A short air cylinder works a pair of gripper fingers and has to tilt with them; this part hangs it between the two. The fingers' inner faces are 70 mm apart. From each side a shoulder screw, with an M6 thread 11 mm long, comes through a bush centred about 48 mm from the middle, and both lie on one axis. The cylinder is 44 mm square. Its front face must sit 4 mm in front of that axis and has four M6 threads on a 34 mm square, with a 12 mm rod coming out of its centre. Air and end lock together can pull with 965 N along the rod. The gripper must be light. Four per robot make 800 a year.

The pivot axis crosses the cylinder's body, so the part has to reach round its sides. I mill a U from a 6061 block of 69 x 46 x 20 mm, which leaves 0.5 mm to each finger.

A channel 44.6 mm wide and 14 mm deep takes the cylinder and keeps it from twisting. The remaining 6 mm web puts its face 4 mm ahead of the axis. Four 6.6 mm holes take its screws, and a 17 mm hole clears the rod.

Each arm is 12.2 mm thick. The M6 thread runs through it, and the screw's 11 mm of thread stops short of the cylinder.

The web is the weak place. The cylinder presses on it out to 22 mm from the middle, and each bush pulls with 483 N, 26 mm further out, which makes 12.6 N m. Beside the rod's hole 29 mm of width remain, so the stress is at most about 72 MPa, well within 6061-T6.

CAD program (CadQuery, mm):

```python
"""Yoke."""

import cadquery as cq

CLEAR = {3: 3.4, 4: 4.5, 5: 5.5, 6: 6.6, 8: 9, 10: 11, 16: 18}
HANGER_HALF = 34.5
YOKE_T, YOKE_H, YOKE_WEB = 20, 46, 6
CYLINDER = dict(w=44, holes=34, face=YOKE_WEB - YOKE_T / 2)  # compact, with an end lock that latches the rod when it is in

# cylinder's seat
seat = (
    cq.Workplane("XY", origin=(0, 0, CYLINDER["face"]))
    .rect(CYLINDER["w"] + 0.6, YOKE_H + 18)
    .extrude(YOKE_T - YOKE_WEB)
)

# trunnions: M6, open into the seat
trunnions = cq.Workplane("YZ").circle(6 / 2).extrude(HANGER_HALF, both=True)

result = (
    cq.Workplane("XY")
    .box(2 * HANGER_HALF, YOKE_H, YOKE_T)
    .edges("|Z")
    .fillet(7)
    .cut(seat)
    .cut(trunnions)
    # rod
    .copyWorkplane(cq.Workplane("XY", origin=(0, 0, CYLINDER["face"])))
    .pushPoints([(0, 0)])
    .hole(17)
    # cylinder screws
    .rarray(CYLINDER["holes"], CYLINDER["holes"], 2, 2)
    .hole(CLEAR[6])
)
```
